- Function: a hand lever, one at each end of a sheet metal brake, that swings the apron.
- Datum: the hinge axis; distances run outward along the lever.
- Socket: reamed bore 12 mm, mouth at 95 mm, 40 mm deep.
- Set screw: M6, enters the bore at 80 mm, from the side towards which the knob is pulled. The lever must not pull out, and must still come out by hand after the screw has marked it.
- Knob: bought ball, 40 mm, with an M10 thread 16 mm deep. Its seat is 17 mm short of its centre, and the centre belongs at 265 mm.
- Load: 155 N sideways at the knob's centre; 310 N when the user pulls with one hand only. No yielding.
- Damp workshops, bare hands.
- Quantity: 4,000 a year.

At the socket's mouth, 170 mm from the knob's centre, 310 N gives 318 MPa. Normalised C45 yields at about 340 MPa, so 12 mm C45 rod just holds there.

Using rod at its full 12 mm means that only the ends are turned. The spigot is 11.9 × 40 mm and slips into the bore. The free length is 153 mm, which puts the knob's centre at 265 mm.

A waist of 11 mm diameter, 15 mm down the spigot, takes the set screw's tip. Its ramps stop the lever pulling out, and the screw's marks lie below the spigot's surface, so they do not jam in the bore. But the tightened screw holds the spigot 0.1 mm off the mouth on the side towards which the knob is pulled, so the screw bears first. At the waist, 185 mm from the knob's centre, 310 N then gives 439 MPa, and normalised C45 yields. So the lever is turned from cold drawn C45 rod, which at 12 mm yields at about 500 MPa. That leaves only 14% in hand, so the lever must still be tested at 310 N, pulled towards the screw. The model's heading calls for both the cold drawn rod and the test.

The M10 stud is 14 mm long, so the knob seats before the thread bottoms. A 7.8 mm relief lets the thread run out. Zinc plating keeps rust off.

The model, in CadQuery:

```python
"""Lever, pointing up z. z = 0 is the socket's mouth, 95 mm from the hinge axis.

Material: C45 rod, cold drawn; normalised rod yields at the waist.
Test: 310 N at the knob's centre, towards the set screw's side, without yielding.
"""

import cadquery as cq

SOCKET_UP = 95
BORE_D, BORE_DEPTH = 12, 40  # reamed after welding
SET_Z = 80
LEVER_D, REACH = 12, 265
SPIGOT_D, SPIGOT_L = BORE_D - 0.1, BORE_DEPTH
WAIST_D, WAIST_L, WAIST_RAMP = 11, 5, 2  # the set screw's tip lies in it
WAIST_Z = SET_Z - SOCKET_UP
STUD_D = 10
STUD_L = 14
RELIEF_D, RELIEF_W = 7.8, 3
KNOB_SEAT = 17
LEVER_L = REACH - SOCKET_UP - KNOB_SEAT
LEAD_IN = 1

half = [
    (0, -SPIGOT_L),
    (SPIGOT_D / 2 - LEAD_IN, -SPIGOT_L),
    (SPIGOT_D / 2, -SPIGOT_L + LEAD_IN),
    (SPIGOT_D / 2, WAIST_Z - WAIST_L / 2 - WAIST_RAMP),
    (WAIST_D / 2, WAIST_Z - WAIST_L / 2),
    (WAIST_D / 2, WAIST_Z + WAIST_L / 2),
    (SPIGOT_D / 2, WAIST_Z + WAIST_L / 2 + WAIST_RAMP),
    (SPIGOT_D / 2, 0),
    (LEVER_D / 2, 0),
    (LEVER_D / 2, LEVER_L),
    (RELIEF_D / 2, LEVER_L),
    (RELIEF_D / 2, LEVER_L + RELIEF_W),
    (STUD_D / 2, LEVER_L + RELIEF_W),
    (STUD_D / 2, LEVER_L + STUD_L - LEAD_IN),
    (STUD_D / 2 - LEAD_IN, LEVER_L + STUD_L),
    (0, LEVER_L + STUD_L),
]

lever = cq.Workplane("XZ").polyline(half).close().revolve(360, (0, 0, 0), (0, 1, 0))

result = lever
```
